- The upper half of a towed sonar's fairing. It joins the sonar head to the boom.
- Datum: front edge of the head's flat top, on the centre line; y aft, z up.
- The head weighs 0.79 kg, is 82 x 162 on top and has M3 threads at (±35, 49) and (±35, 114).
- The boom's tube is 16 outside, 14 inside. Its axis passes through y = -63, z = 17 and runs aft and down at 40°; the sonar's cable comes out of it.
- The lower hull meets this part at z = 0, in a streamlined outline 100 wide from y = -38 to 244. Its 2.9 mm neck screw sits 50 along the tube's axis from that point.
- A lid, 82 x 167 x 2 with 16 mm corners, lies flush on top from y = -19. Its 2.2 mm screws are at x = ±37, y = 0 to 130 in steps of 32.5, and at (0, -15) and (0, 144). It has 3.5 mm vents at (±26, -12) and (±37, 16).
- Side load 10 N. It floods and must lose its air. 40 a year.

The boom's pull has to reach the head without passing through the thin hull, so the deck carries both. It is sintered in PA12, which allows the curved neck and the slanting socket in one piece.

The tube goes 42 mm into a 16.2 mm bore, bonded and held by an M3 cross bolt. Beyond it a 14 mm bore lets the cable through. The head hangs on four M3 screws. Each clamps 4 mm of deck, with its head sunk below the lid.

The deck is 12 mm high. A 60 x 149 mm opening under the lid saves mass and gives access, and leaves a rim for the twelve lid screws. The lid lies in a 2 mm recess with 0.3 mm of play, so the top stays smooth.

Behind it the underside is hollowed to a 3 mm skin. Vents of 3.5 mm, four under the lid and one near the tail, let the air out as the fairing floods. The four stand in the rim beside the opening, and the head shuts the two at x = ±37 from below. Alone they would leave some 89 cm³ of air in the opening under the lid, which lifts with 0.9 N. So a groove in the top of the rim, 3 mm wide and 4 mm deep, joins each of the four to the opening. Its 12 mm² is more than the vent's own 9.6 mm².

The part in build123d (millimetres):

```python
"""Fairing deck. The origin is 4 aft of the brief's datum and 12 above it, level with the top of the lid."""

import math
from build123d import *

PILOT = {2.2: 1.7, 2.9: 2.3}  # thread-forming screws in nylon
CLEAR = {2.2: 2.6, 2.5: 2.9, 2.9: 3.3, 3: 3.4, 4: 4.5, 5: 5.5}
PLAY = 0.3
NUT_POCKET = 5.7  # across the flats, for M3
SIDES = (1, -1)
BOOM_TUBE = 16
BOLT_GRIP = 20
NECK_BOLT = 31
NECK_SOCKET = 42
NECK_AT = (0, -67, 5)
NECK_ANGLE = 40
SEAM_Z = -12
HULL_WALL = 2.5
DECK_ROWS = [(SEAM_Z, 50, -42, 240), (-7, 49.5, -40, 238), (-2.5, 47, -34, 231), (0, 43, -27, 219)]  # z, half width, bow, tail
NECK_ROWS = [(*NECK_AT[1:], NECK_ANGLE, 12.5, 12.4), (-57, -3.4, 35, 13.5, 13), (-48, -11, 26, 18.5, 15.5), (-40, -18, 14, 29.5, 20), (-31, -24, 3, 41, 23), (-18, -27, 0, 43, 23)]  # y, z, lean, half width, half height
SONAR_LID_Y, SONAR_LID_W, SONAR_LID_T, SONAR_LID_R = (-23, 144), 82, 2, 16
RIM_SCREWS = [(s * 37, -4 + 32.5 * k) for s in SIDES for k in range(5)] + [(0, -19), (0, 140)]
LID_VENTS = [(s * 26, -16) for s in SIDES] + [(s * 37, 12) for s in SIDES]
HEAD_SCREWS = [(s * 35, y) for s in SIDES for y in (45, 110)]
TAIL_VENT_Y = 205
DECK_SEAM_Y = 147
NECK_SCREW = 50


def polar(r, degrees, centre=(0, 0)):
    return centre[0] + r * math.cos(math.radians(degrees)), centre[1] + r * math.sin(math.radians(degrees))


NECK = Pos(NECK_AT) * Rot(-NECK_ANGLE, 0, 0)
CUT = Mode.SUBTRACT


def boss(a, b, d, end_d=None, mode=Mode.ADD):
    axis = Vector(b) - Vector(a)
    plane = Plane(a, z_dir=axis)
    add(Solid.make_cone(d / 2, end_d / 2, axis.length, plane) if end_d else Solid.make_cylinder(d / 2, axis.length, plane), mode=mode)


def bore(a, b, d, end_d=None):
    boss(a, b, d, end_d, CUT)


def hole(z0, z1, d, end_d=None):
    bore((0, 0, z0), (0, 0, z1), d, end_d)


def block(x, y, z, mode=Mode.ADD):
    x, y, z = sorted(x), sorted(y), sorted(z)
    add(Solid.make_box(x[1] - x[0], y[1] - y[0], z[1] - z[0], Plane((x[0], y[0], z[0]))), mode=mode)


def pocket(x, y, z):
    block(x, y, z, CUT)


def prism(face, start, end, plane=Plane.XY, mode=Mode.ADD):
    add(Solid.extrude(plane.offset(start) * face, plane.z_dir * (end - start)), mode=mode)


def hexagon(across, z0, z1, mode=Mode.ADD):
    prism(outline([polar(across / math.sqrt(3), 60 * k) for k in range(6)]), z0, z1, mode=mode)


def span(width, middle=0):
    return middle - width / 2, middle + width / 2


def outline(points, r=0):
    face = Face(Wire.make_polygon(points))
    return face.fillet_2d(r, face.vertices()) if r else face


def rounded(w, h, r, centre=(0, 0)):
    return outline([(centre[0] + s * w / 2, centre[1] + t * h / 2) for s, t in ((-1, -1), (1, -1), (1, 1), (-1, 1))], r)


def cross_bolt_hole():
    """For an M3 bolt along z through a boom tube, with the seats of its head and nut."""
    hole(-20, 20, CLEAR[3])
    hole(BOLT_GRIP / 2, 22, 6.4)
    hexagon(NUT_POCKET, -22, -BOLT_GRIP / 2, CUT)


def waterline(z, w, bow, tail):
    fore, aft, run = 2, 136, tail - 136
    edges = [Edge.make_bezier((w, fore, z), (w, bow + 4, z), (0.8 * w, bow, z), (0, bow, z)), Edge.make_line((w, aft, z), (w, fore, z)),
             Edge.make_bezier((2, tail - 1.5, z), (0.37 * w, tail - 0.22 * run, z), (w, aft + 0.4 * run, z), (w, aft, z))]
    return Wire([*edges, *[e.mirror(Plane.YZ) for e in edges], Edge.make_three_point_arc((-2, tail - 1.5, z), (0, tail - 0.5, z), (2, tail - 1.5, z))])


def streamline(rows):
    return Solid.make_loft([waterline(*row) for row in rows])


def neck():
    return Solid.make_loft([Pos(0, y, z) * Rot(90 - lean, 0, 0) * Wire([Edge.make_ellipse(w, h)]) for y, z, lean, w, h in NECK_ROWS])


lid_l, lid_y = SONAR_LID_Y[1] - SONAR_LID_Y[0], sum(SONAR_LID_Y) / 2
with BuildPart() as deck:
    add(neck())
    pocket(span(120), (-100, 100), (SEAM_Z, -90))
    add(streamline(DECK_ROWS))
    prism(rounded(SONAR_LID_W + PLAY, lid_l + PLAY, SONAR_LID_R, (0, lid_y)), -SONAR_LID_T, 5, mode=CUT)
    prism(rounded(SONAR_LID_W - 22, lid_l - 18, 8, (0, lid_y)), SEAM_Z, 0, mode=CUT)
    prism(outline([(-40, 150), (40, 150), (30, 180), (0, 222), (-30, 180)], 4), SEAM_Z, -HULL_WALL - 0.5, mode=CUT)
    with Locations(NECK):
        boss((0, 10, 0), (0, NECK_SOCKET + 2, 0), 22)
        block(span(10), (NECK_SOCKET - 2, NECK_SCREW + 4), (-13, -5.5))
        bore((0, 0, 0), (0, NECK_SOCKET, 0), BOOM_TUBE + 0.2)
        bore((0, 0, 0), (0, NECK_SOCKET + 2, 0), BOOM_TUBE - 2)
        bore((0, NECK_SCREW, -13), (0, NECK_SCREW, -5.5), PILOT[2.9])
    with Locations(NECK * Pos(0, NECK_BOLT, 0)):
        cross_bolt_hole()
    with Locations(*RIM_SCREWS):
        hole(-9, 0, PILOT[2.2])
    with Locations(*LID_VENTS, (0, TAIL_VENT_Y)):
        hole(SEAM_Z, 0, 3.5)
    # Grooves in the top of the rim lead the opening's air to the vents under the lid
    with Locations(*LID_VENTS[:2]):
        pocket(span(3), (0, 6), (-SONAR_LID_T - 4, 0))
    pocket((LID_VENTS[2][0], LID_VENTS[3][0]), span(3, LID_VENTS[2][1]), (-SONAR_LID_T - 4, 0))
    prism(outline([(-52, -8), (-46.2, -2.8), (-42.4, -0.6), (42.4, -0.6), (46.2, -2.8), (52, -8), (52, 1), (-52, 1)]), *span(0.8, -DECK_SEAM_Y), Plane.XZ, CUT)
    with Locations(*HEAD_SCREWS):
        hole(SEAM_Z, 0, CLEAR[3])
        hole(SEAM_Z + 4, 0, 6.2)

result = deck.part
```
